Two of these, 36 mm apart, make the trailing arm that carries a road wheel of a small tracked robot; 800 are needed a year. From the pivot, along the line to the wheel, it joins a tube end of 27 mm at 0, a wheel hub of 50 mm at 164 mm, and a shock absorber on an M8 bolt at 129.5 mm along and 17 mm above the line. At full bump the wheel pushes up with 1 kN and may grip sideways with 0.7 kN at the ground, 85 mm below its axis, while a toothed wheel of 228 mm diameter has its centre 144 mm from the hub's axis, 55 degrees above the line, and must not be touched.

The shock stands close to the wheel, so the upward load hardly bends the arm. The sideways grip governs: 0.7 kN acting about 79 mm from the arm's line twists it with 55 N m, which the pair takes as 1.35 kN up on one plate and down on the other.

Each plate is laser cut from 5 mm S355 and welded to tube and hub. At 37 mm wide, with both ends held, it sees about 1,350 × 82 / 1,141 = 97 MPa from the twist. The same grip also bends both plates flatwise, with 350 N on each: 350 × 82 / 154 = 186 MPa. It also pulls one plate and pushes the other with 1.9 kN, which adds 10 MPa. Together that is about 293 MPa at the worst corner, against a yield point of 355 MPa: the plate holds, but with a margin of only 1.2.

- A 29 mm radius eye surrounds the hub for welding.
- That eye would pass the teeth by only 1 mm, so it is open from 18 to 88 degrees. The bare hub then clears them by 5 mm.
- A rounded ear of 12 mm radius carries the shock's 8.5 mm hole.
- The holes for tube and hub have 0.3 mm of play, for assembly in the welding jig.

The part in FreeCAD (millimetres):

```python
"""Arm plate."""

import math
import FreeCAD as App
import Part
from FreeCAD import Vector


def polar(origin, length, angle):
    """The point of a side view that lies so far from origin, at that angle above +x."""
    return origin[0] + length * math.cos(math.radians(angle)), origin[1] + length * math.sin(math.radians(angle))


def arc(center, radius, start, end):
    """The arc about center from one angle to the other."""
    return Part.Arc(*[Vector(*polar(center, radius, a)) for a in (start, (start + end) / 2, end)]).toShape()


def line(start, end):
    """The straight edge between two points of the side view."""
    return Part.LineSegment(Vector(*start), Vector(*end)).toShape()


PLATE = 5  # thickness
CUT_PLAY = 0.3  # of a tab or tube in a laser-cut opening
HUB_D = 50
ARM_L, ARM_W, ARM_EYE_R, ARM_EAR, EAR_R = 164, 37, 29, (129.5, 17), 12
ARM_GAP = (18, 88)  # between these angles the eye is open, to clear the sprocket's teeth at full bump
SHOCK_HOLE = 8.5
TUBE_END_D = 27
CORNER_R = 5


def make_arm_plate():
    tube, eye = (0, 0), (ARM_L, 0)
    hub_r = (HUB_D + CUT_PLAY) / 2

    # angles at which the corner fillets touch the eye and the ear
    eye_angle = 180 + math.degrees(math.asin((ARM_W / 2 + CORNER_R) / (ARM_EYE_R + CORNER_R)))
    ear_angle = 180 - math.degrees(math.asin((ARM_W / 2 + CORNER_R - ARM_EAR[1]) / (EAR_R + CORNER_R)))
    eye_corner = polar(eye, ARM_EYE_R + CORNER_R, eye_angle)
    ear_corner = polar(ARM_EAR, EAR_R + CORNER_R, ear_angle)

    outline = Part.Wire([
        arc(tube, ARM_W / 2, 90, 270),
        line((0, -ARM_W / 2), (eye_corner[0], -ARM_W / 2)),
        arc(eye_corner, CORNER_R, 90, eye_angle - 180),
        arc(eye, ARM_EYE_R, eye_angle, 360 + ARM_GAP[0]),
        line(polar(eye, ARM_EYE_R, ARM_GAP[0]), polar(eye, hub_r, ARM_GAP[0])),
        arc(eye, hub_r, 360 + ARM_GAP[0], ARM_GAP[1]),
        line(polar(eye, hub_r, ARM_GAP[1]), polar(eye, ARM_EYE_R, ARM_GAP[1])),
        arc(eye, ARM_EYE_R, ARM_GAP[1], 90),
        line((ARM_L, ARM_EYE_R), (ARM_EAR[0], ARM_EAR[1] + EAR_R)),
        arc(ARM_EAR, EAR_R, 90, ear_angle),
        arc(ear_corner, CORNER_R, ear_angle - 180, -90),
        line((ear_corner[0], ARM_W / 2), (0, ARM_W / 2)),
    ])
    plate = Part.Face(outline).extrude(Vector(0, 0, PLATE))

    for at, d in ((tube, TUBE_END_D + CUT_PLAY), (ARM_EAR, SHOCK_HOLE)):
        plate = plate.cut(Part.makeCylinder(d / 2, PLATE + 2, Vector(at[0], at[1], -1)))
    return plate


result = make_arm_plate()
Part.show(result)
```
